- Front wall of a steriliser's cabinet, 640 mm wide, wiped with 70% ethanol; 600 a year. It must be earthed.
- Datum: outer face, machine centreline (x, right positive), top of the base plate (z).
- Base plate: 5 mm holes 17 mm behind the face, at x = 0 and ±220. M5 castor screws come up through it and end flush with its top, 11 mm behind the face at x = ±267 and ±309.
- Deck: rests at z = 768, with screws 14 mm behind the face at x = ±245.
- Side panels: their edges start 75.5 mm behind the face.
- Lock lever: 10 × 4 mm, at z = 752, sweeping to 47.5 mm either side of centre. A stuck-on plate with a 106 × 5 mm slot surrounds it.
- Pressure gauge: 63 mm case at x = 212, z = 582, held by a ring nut.
- USB socket: body 14.3 × 6.8 mm at x = 212, z = 521. Its barbs grip 1.2 mm behind the face.
- Drawer bottle: 126 × 307 mm, corner radius 22 mm, centred at x = 212, z = 189.5; it slides out forward.

One bent sheet can make the whole front and both front corners. At 600 a year, laser cutting and bending need no large mould. DC01 bends cleanly, and white powder coat protects it. The sheet is 1.2 mm thick because the USB socket's barbs grip at that depth.

The sides turn back 75 mm round a 12 mm outer radius, which leaves a 0.5 mm seam to the side panels. Lips 25 mm deep at top and bottom stiffen the edges and take the screws of deck and base. They stop short of the round corners, with reliefs at their ends, so the bends don't tear.

The bottle's opening is 133 × 314 mm, 3.5 mm clear all round, and ends 29.5 mm before the corner bend. The lever's slot is 112 × 7 mm, so its cut edge stays hidden behind the plate's smaller slot. The gauge hole is 63.5 mm. In the lower lip, a 5 mm hole takes an earth stud; two 7 mm holes lie near its ends.

The model, in OpenSCAD:

```openscad
// Front panel. Its outer face lies on y = 0; z counts from the ground, so the base plate's top is at z = FLOOR.

$fn = 96;

HALF = 320;
FRONT = -345;
REAR = 310;
CORNER = 12;
FLOOR = 85;
PANEL_TOP = 853;
SKIN = 1.2;
WING = 75;
LIP = 25;
CASTORS = [for (x = [-288, 288], y = [FRONT + 32, REAR - 32]) [x, y]];
CASTOR_PITCH = 42;
CASTOR_HOLES = [for (x = [-1, 1], y = [-1, 1]) [x, y] * CASTOR_PITCH / 2];
FOOT_IN = 17;  // screw lines, in from the panels' faces
DECK_IN = 14;
END_FEET = [-220, 0, 220];
END_TOPS = [-245, 245];
COLUMN_X = 212;
GAUGE_Z = 667;
USB_Z = 606;
GAUGE_D = 63;
SLOT_L = 106;
SLOT_W = 5;
RING_Z = 831;
RING_T = 4;
LEVER_Z = RING_Z + RING_T;
BOTTLE_W = 126;
BOTTLE_H = 307;
BOTTLE_Z = 121;
BOTTLE_R = 22;
BOTTLE_GAP = 3.5;
PANEL_STUD = [100, 15];

eps = 0.01;

// A rectangle standing on y = 0, its two lower corners rounded.
module tray(width, depth, r) {
    hull() {
        for (x = [r - width / 2, width / 2 - r])
            translate([x, r]) circle(r);
        translate([-width / 2, r]) square([width, depth - r]);
    }
}

// The section of sheet bent to a U, with r inside its bends.
module strip(width, depth, r = SKIN) {
    difference() {
        tray(width, depth, r + SKIN);
        translate([0, SKIN]) tray(width - 2 * SKIN, depth - SKIN + eps, r);
    }
}

module hole(r, depth) {
    cylinder(r = r, h = 2 * depth, center = true);
}

module slot(length, width) {
    hull()
        for (x = [-1, 1])
            translate([x * (length - width) / 2, 0]) circle(d = width);
}

module rounded_rectangle(width, height, r) {
    offset(r) square([width - 2 * r, height - 2 * r], center = true);
}

// The front or rear panel before its openings: its face on y = 0, wings and lips toward +y.
module end_panel() {
    lip_half = HALF - CORNER - 3;
    difference() {
        union() {
            difference() {
                translate([0, 0, FLOOR])
                    linear_extrude(PANEL_TOP - FLOOR)
                        strip(2 * HALF, WING, CORNER - SKIN);
                for (z = [FLOOR, PANEL_TOP])
                    translate([0, 0, z])
                        cube([2 * lip_half + 4, 10, 8], center = true);  // bend reliefs
            }
            translate([0, 0, (FLOOR + PANEL_TOP) / 2])
                rotate([0, 90, 0])
                    linear_extrude(2 * lip_half, center = true)
                        strip(PANEL_TOP - FLOOR, LIP);
        }
        for (x = END_FEET)
            translate([x, FOOT_IN, FLOOR]) hole(1.6, 5);
        for (x = END_TOPS)
            translate([x, DECK_IN, PANEL_TOP]) hole(1.6, 5);
        translate([0, -FRONT, FLOOR])
            for (c = CASTORS, h = CASTOR_HOLES)
                translate(c + h) hole(3.5, 3);  // over the castor screws
        translate([PANEL_STUD[0], PANEL_STUD[1], FLOOR]) hole(2.5, 5);
    }
}

difference() {
    end_panel();
    translate([0, SKIN + eps, 0])
        rotate([90, 0, 0])
            linear_extrude(SKIN + 2 * eps) {
                translate([0, LEVER_Z + RING_T / 2])
                    slot(SLOT_L + 6, SLOT_W + 2);
                translate([COLUMN_X, GAUGE_Z])
                    circle(GAUGE_D / 2 + 0.25);
                translate([COLUMN_X, USB_Z])
                    square([14.5, 7], center = true);
                translate([COLUMN_X, BOTTLE_Z + BOTTLE_H / 2])
                    rounded_rectangle(BOTTLE_W + 2 * BOTTLE_GAP, BOTTLE_H + 2 * BOTTLE_GAP, BOTTLE_R);
            }
}
```
